An air valve has one of these at each end, 100,000 a year, to turn an air signal of 1.5 to 8 bar (15 bar at test) into piston thrust. From the joint face, a 17.92 mm spigot with a flat 8.5 mm from the axis on the -y side enters 3 mm; the piston, with an 18 mm lip seal, has its stop face at 9.3 mm at rest and moves 2.7 each way, and a rim on it, 15.2 outside and 12.4 inside, stands 1 mm beyond that face. The signal fitting is G 1/8 on the axis with a 6 mm stud, the piston must be kept from slamming, the air behind it must escape, and two M3 pan-head screws with 5.6 mm washers, at y/z -4.6/12.2 and 7.5/-13.5, clamp the cap to a 22 x 35 block without standing out; 21 mm of length is free.

Die casting in A380 suits 100,000 a year and gives the recesses, pockets and ring groove without cutting. The outside has 1 degree of draft and the cores 3. Two pockets from the joint face thin the heavy places above and below the cylinder.

The cylinder is bored to 18 mm, 12 deep, so its floor meets the piston's stop face after exactly 2.7 mm. The stop is an 11.5 mm boss, and the ring groove round it takes the piston's rim. The thinnest side wall under pressure is 1.8 mm; at 15 bar its hoop stress is 1.5 x 9 / 1.8 = 7.5 MPa.

The port is tapped 6.8 deep in a hole 8.2 mm deep, leaving a 0.8 mm floor. A 1 mm orifice through it slows the piston. A notch 3 wide and 0.5 deep in the joint face lets out the air that passes the spigot's flat. Screw recesses 3.7 deep hide the heads.

The model, in build123d:

```python
"""Pilot cap. Origin on the joint face; +x points to the pilot port."""

from build123d import *

WIDTH = 22
HEIGHT = 35
EDGE_R = 1
CAP_L = 21
SIDE = WIDTH / 2
CYLINDER_D, CYLINDER_L, MOUTH_L, MOUTH_H = 18, 12, 1, 0.35  # in the cap, with a lead-in
G18 = {"d": 9.73, "pitch": 0.907, "drill": 8.8, "thread": 9.5, "depth": 11, "mouth": 10.2}
ORIFICE_D, ORIFICE_L = 1, 0.8  # in the floor of the pilot port: it slows the piston, and so spares the stop
PILOT = G18 | {"thread": 6.8, "depth": CAP_L - CYLINDER_L - ORIFICE_L}  # blind, for air fittings with studs to 6.5 long
CAP_DRAFT, CORE_DRAFT = 1, 3  # so that the cap leaves its die
POCKETS = [(3.75, 13.2, 9.5), (-2.5, -13.2, 12)]  # y, z and width of the pockets cored out of the joint face
POCKET_H, POCKET_DEPTH = 4.5, 16
MOAT_D, BOSS_D, MOAT_DEPTH = 16.2, 11.4, 4  # cored out round the port's boss; it takes the piston's rear rim
CAST_STOCK = 0.3  # on faces that are machined
CORE_PIN_D, CORE_PIN_L = 3.2, 6.5  # cored into each end of the upper screw hole
CAP_END_R = 0.5
RECESS_RADII, RECESS_DEPTH = (3.1, 3.5), 3.7  # upper, lower; the upper recess follows its screw inward
VENT_W, VENT_DEPTH = 3, 0.5
MOULD_R = 0.5
LOWER_SCREW = (7.5, -13.5)  # y, z
UPPER_SCREW = (-4.6, 12.2)  # further in, so that its thread clears a mounting screw's hole and seat in the block
SCREWS = [UPPER_SCREW, LOWER_SCREW]
CLEAR_D = 3.4


def port(size):
    """A countersunk, flat-bottomed pipe port at each current location."""
    CounterSinkHole(size["d"] / 2, size["mouth"] / 2, size["thread"], 90)
    Hole(size["drill"] / 2, size["depth"])


def cylinder_bore(depth):
    """The bore that takes a spigot, with its lead-in, from x = 0."""
    r = CYLINDER_D / 2
    with BuildPart(mode=Mode.PRIVATE) as bore:
        with BuildSketch():
            Polygon((0, 0), (depth, 0), (depth, r), (MOUTH_L, r), (0, r + MOUTH_H), align=None)
        revolve(axis=Axis.X)
    return bore.part


def cap_casting():
    """The cap before it is bored, drilled and tapped."""
    with BuildPart(mode=Mode.PRIVATE) as cap:
        with BuildSketch(Plane.YZ):
            RectangleRounded(WIDTH, HEIGHT, EDGE_R)
        extrude(amount=CAP_L, taper=CAP_DRAFT)
        fillet(cap.edges().group_by(Axis.X)[-1], CAP_END_R)
        with BuildSketch(Plane.YZ.offset(CAP_L - RECESS_DEPTH)):  # screw recesses, open to two corners
            for screw, r, s in zip(SCREWS, RECESS_RADII, (1, -1)):
                with Locations(screw), Locations((-s * (SIDE - r), s * (SIDE - r))):
                    RectangleRounded(WIDTH, WIDTH, r)
        extrude(amount=RECESS_DEPTH, taper=-CORE_DRAFT, mode=Mode.SUBTRACT)
        with BuildSketch(Plane.YZ):
            for y, z, w in POCKETS:
                with Locations((y, z)):
                    SlotOverall(w, POCKET_H)
        extrude(amount=POCKET_DEPTH, taper=CORE_DRAFT, mode=Mode.SUBTRACT)
        fillet(cap.edges(Select.LAST).group_by(Axis.X)[-1], EDGE_R)
        for plane, d, depth in ((Plane.ZY, CYLINDER_D, CYLINDER_L), (Plane.YZ.offset(CAP_L), PILOT["drill"], PILOT["depth"])):
            with BuildSketch(plane):
                Circle(d / 2 - CAST_STOCK)
            extrude(amount=CAST_STOCK - depth, taper=CORE_DRAFT, mode=Mode.SUBTRACT)
            fillet(cap.edges(Select.LAST).sort_by(Axis(plane.origin, plane.z_dir))[0], MOULD_R)
        for x, way in ((0, 1), (CAP_L - RECESS_DEPTH, -1)):
            with BuildSketch(Plane.YZ.offset(x)), Locations(UPPER_SCREW):
                Circle(CORE_PIN_D / 2)
            extrude(amount=way * CORE_PIN_L, taper=CORE_DRAFT, mode=Mode.SUBTRACT)
        with BuildSketch(Plane.YZ.offset(CYLINDER_L - 1)):
            Circle(MOAT_D / 2)
            Circle(BOSS_D / 2, mode=Mode.SUBTRACT)
        extrude(amount=MOAT_DEPTH + 1, taper=CORE_DRAFT, mode=Mode.SUBTRACT)
        fillet(cap.edges(Select.LAST).group_by(Axis.X)[-1], MOULD_R)
    return cap.part


cylinder = cylinder_bore(CYLINDER_L)
with BuildPart() as cap:
    add(cap_casting())
    add(cylinder, mode=Mode.SUBTRACT)
    with Locations(Plane.YZ.offset(CAP_L)):
        port(PILOT)
        Hole(ORIFICE_D / 2)
        with Locations(*SCREWS):
            Hole(CLEAR_D / 2)
    with BuildSketch(Plane.YZ):  # the room behind the piston breathes here
        Rectangle(SIDE, VENT_W, align=(Align.MAX, Align.CENTER))
    extrude(amount=VENT_DEPTH, mode=Mode.SUBTRACT)

result = cap.part
```
